This is the pressure body of a miniature double-acting air cylinder with a 12.7 mm bore. Positions run from the rear face and the bore's axis, with y toward the air fittings and z up.
- Rear plug: 14.19 mm diameter, reaching 2.5 mm in, with a static O-ring 0.4 to 1.7 mm in.
- Piston: 12.6 mm diameter. Its sliding O-ring, 13.3 mm outside on the piston before it is squeezed, works from 6.2 to 34.0 mm and is fitted from the rear.
- Rod bush: 11.13 mm diameter, pressed in from the rear; its 12.5 mm flange bears forward at 38.6 mm. A static O-ring sits round it 40.7 to 42.0 mm in.
- Screws, both end faces: 6-32 at (y, z) = (−10, 5.8) and (10, −5.8), entering 6.8 mm at the rear.
- Two 10-32 fittings on the +y side, 8.8 mm across, entering 4 mm.
- Load: 10 bar, and 250 N along the axis at every stroke end.
- Room: 25 mm high, 35 mm wide.
- 1,500 a year, indoors, on dry air.

The body must hold 10 bar and give a sliding seal a hard, smooth bore at low weight, so I mill it from 28.6 × 19.05 mm bar in aluminium 6061-T6, then hone, hard anodise and polish the bore.

The three diameters shrink toward the front: 14.29, 12.7 and 11.11 mm. All are cut from the rear in one set-up, so plug, piston and bush share an axis. The counterbore is wider than the free piston seal, which meets metal only at a 30 degree cone leading into the bore. The bush's flange stops on the step at 38.6 mm, leaving 4.7 mm of seat to the front face at 43.3 mm.

The ports sit 6 mm above the axis, in the corner without a screw. From their floors, 1.2 mm drillings enter the chambers at 4.9 and 37.15 mm, both outside the seal's travel. The walls above and below the bore are 3.2 mm.

The part in CadQuery (millimetres):

```python
"""Body. Along x from the rear face, about the bore's axis."""

import math
import cadquery as cq

INCH = 25.4
NO6 = {"d": 3.51, "pitch": INCH / 32, "drill": 2.7}  # 6-32 UNC
NO10 = {"d": 4.83, "pitch": INCH / 32, "drill": 4.1}  # 10-32 UNF
DRILL_POINT = 118
EDGE = 0.3
BORE = INCH / 2
BODY_L, BODY_W, BODY_H, BODY_R = 43.3, 9 / 8 * INCH, 3 / 4 * INCH, 0.4
PLUG_BORE, PLUG_BORE_L = 9 / 16 * INCH, 5.55  # counterbore at the rear, wider than the piston's seal
BUSH_BORE, BUSH_SEAT = 7 / 16 * INCH, 38.6  # seat of the rod bush, from the bore's floor on
LEAD_IN, LEAD_ANGLE = 0.35, 30  # radial size of the cone that takes the piston's seal into the bore
SEAT_LEAD_IN = 0.25  # the same for the static seals
MOUNT_Y, MOUNT_Z = 10, 5.8  # screw pattern, two holes on a diagonal
MOUNT_THREAD, MOUNT_DRILL = 8.5, 11  # depths in each end face
PORT_X, PORT_Z = (6.3, BODY_L - 5), 6  # above the bore's axis
PORT_THREAD, PORT_DRILL = 6, 7.3  # depths
FEED_D, FEED_DEPTH = 1.2, 12.3  # air ways from the floors of the ports
REAR_FEED = (PORT_X[0] - 1.4, PORT_Z)  # x, z: it opens into the counterbore, so that no seal ever crosses it
FRONT_FEED = (PORT_X[1] - 1.15, PORT_Z - 0.8)  # it opens beside the rod bush, beyond the seal's travel
BODY_HOLES = [(-MOUNT_Y, MOUNT_Z), (MOUNT_Y, -MOUNT_Z)]


def round_piece(points):
    """A round piece about x, from (diameter, x) corners of its half section."""
    return (
        cq.Workplane("XY")
        .polyline([(x, d / 2) for d, x in points])
        .close()
        .revolve(360, (0, 0, 0), (1, 0, 0))
    )


def blind_hole(d, depth, drill_d, drill_depth):
    """A tapped hole from x = 0 on, with its drilled end and the drill's point."""
    point = drill_d / 2 / math.tan(math.radians(DRILL_POINT / 2))
    return round_piece([
        (0, 0), (d, 0), (d, depth), (drill_d, depth),
        (drill_d, drill_depth), (0, drill_depth + point),
    ])


def run_of(rise, angle=LEAD_ANGLE):
    """Length of a lead-in cone of that radial size."""
    return rise / math.tan(math.radians(angle))


cavity = [
    (0, 0), (PLUG_BORE + 2 * SEAT_LEAD_IN, 0), (PLUG_BORE, run_of(SEAT_LEAD_IN)),
    (PLUG_BORE, PLUG_BORE_L), (BORE + 2 * LEAD_IN, PLUG_BORE_L), (BORE, PLUG_BORE_L + run_of(LEAD_IN)),
    (BORE, BUSH_SEAT), (BUSH_BORE + 2 * SEAT_LEAD_IN, BUSH_SEAT), (BUSH_BORE, BUSH_SEAT + run_of(SEAT_LEAD_IN)), (BUSH_BORE, BODY_L), (0, BODY_L),
]
mount_hole = blind_hole(NO6["d"], MOUNT_THREAD, NO6["drill"], MOUNT_DRILL)

body = (
    cq.Workplane("YZ")
    .rect(BODY_W, BODY_H)
    .extrude(BODY_L)
    .edges("|X")
    .fillet(BODY_R)
    .faces("|X")
    .edges()
    .chamfer(EDGE)
    .cut(round_piece(cavity))
)
for y, z in BODY_HOLES:
    body = body.cut(mount_hole.translate((0, y, z)))
    body = body.cut(mount_hole.mirror("YZ").translate((BODY_L, y, z)))

port_face = cq.Workplane("XZ", origin=(0, BODY_W / 2, 0))
ports = [(x, PORT_Z) for x in PORT_X]
body = (
    body.copyWorkplane(port_face)
    .pushPoints(ports)
    .circle(NO10["d"] / 2)
    .cutBlind(PORT_THREAD)
    .pushPoints(ports)
    .circle(NO10["drill"] / 2)
    .cutBlind(PORT_DRILL)
    .pushPoints([REAR_FEED, FRONT_FEED])
    .circle(FEED_D / 2)
    .cutBlind(FEED_DEPTH)
)

result = body
```
